To push a dead robot, a hand lever turns this part by half a turn, and a dowel on it presses down a suspension bar to raise a wheel. Datum: its axis, z to the rear, zero at the ball plunger.

- It turns in a greased 24 H7 bore from z = −15 to 15.
- The dowel is an ISO 2338 pin, 8 × 24 mm, and stands 14 mm out of the front.
- The bar's top lies 6 mm below the axis. It rises up to 4 mm while driving and must then stay free. Lifting presses it 2 mm down, with 500 N on the dowel.
- An M8 ball plunger points at the axis from the side. Its nose ends 10.3 mm from it and its 4.5 mm ball stands out 1.5 mm. It must hold both end positions and keep the part from sliding out.
- The lever, 4 mm thick, sits at z = 31 on two M5 × 12 screws, 12 mm apart.
- Quantity: 1,000 a year.

The dowel's offset follows from the bar. Its lowest line must reach 6 + 2 = 8 mm below the axis, and its radius is 4 mm, so the offset is 4 mm. Half a turn later its underside is level with the axis, 6 mm over the bar, and 2 mm remain when the bar rises. Lifted, the dowel stands straight below the axis, so the 500 N have no lever to turn it back.

The body is turned from free-cutting steel 11SMnPb30, 46 mm long and 23.93 mm across, which leaves 0.07 mm of play for grease. The front edge is chamfered to enter the bore.

A groove 8.2 mm wide, 20 mm across at its floor, takes the plunger's nose and keeps the cam in. One 3.5 mm hole drilled right through the groove gives the ball two seats exactly half a turn apart.

The dowel is pressed 10 mm deep into a hole 0.03 mm under size, with 4 mm of wall outside it. Two M5 threads in the rear end take the lever.

The model, in build123d:

```python
"""Lift cam. z points to the rear, and y up to its pin. Origin: the middle of its groove. It runs in grease."""

import math
from build123d import *

SIDES = (1, -1)  # above and below the axis
PITCH = {2: 0.4, 3: 0.5, 4: 0.7, 5: 0.8, 6: 1, 8: 1.25, 10: 1.5, 12: 1.75}
DOOR_Y = 203
LEAD_IN = 0.8
PIN_PRESS = 0.03
LIFT_Y = 188
BLOCK_T = 2 * (DOOR_Y - LIFT_Y)
CAM_D = 24
CAM_PLAY = 0.07
CAM_OUT = 31
CAM_GROOVE = (20, 8.2)
CAM_DIMPLE = 3.5
CAM_THROW = 4
CAM_PIN = (8, 24)
CAM_PIN_DEEP = 10
LEVER_PITCH = 12
LEVER_THREAD = 9.5
DOWN = (Align.CENTER, Align.CENTER, Align.MAX)


def tan(degrees):
    return math.tan(math.radians(degrees))


def drilled(d, depth):
    """A blind hole down from z = 0, with the drill's point."""
    with BuildPart() as hole:
        Cylinder(d / 2, depth, align=DOWN)
        with Locations((0, 0, -depth)):
            Cone(0, d / 2, d / 2 / tan(59), align=DOWN)
    return hole.part


def tapped(d, length):
    """A blind thread down from z = 0, drilled three pitches deeper."""
    with BuildPart() as hole:
        Cylinder(d / 2, length, align=DOWN)
        add(drilled(round(d - PITCH[d], 1), length + 3 * PITCH[d]))
    return hole.part


r, core, half = (CAM_D - CAM_PLAY) / 2, CAM_GROOVE[0] / 2, CAM_GROOVE[1] / 2
with BuildPart() as cam:
    with BuildSketch(Plane.XZ):
        Polygon((0, -BLOCK_T / 2), (r - LEAD_IN, -BLOCK_T / 2), (r, LEAD_IN - BLOCK_T / 2), (r, -half), (core, -half), (core, half), (r, half), (r, CAM_OUT), (0, CAM_OUT), align=None)
    revolve(axis=Axis.Z)
    with Locations(Plane.YZ):  # the detent's ball drops into either end
        Hole(CAM_DIMPLE / 2)
    with Locations(Plane((0, CAM_THROW, -BLOCK_T / 2), z_dir=(0, 0, -1))):
        add(drilled(CAM_PIN[0] - PIN_PRESS, CAM_PIN_DEEP + 1), mode=Mode.SUBTRACT)
    with Locations(*[(0, end * LEVER_PITCH / 2, CAM_OUT) for end in SIDES]):
        add(tapped(5, LEVER_THREAD), mode=Mode.SUBTRACT)

result = cam.part
```
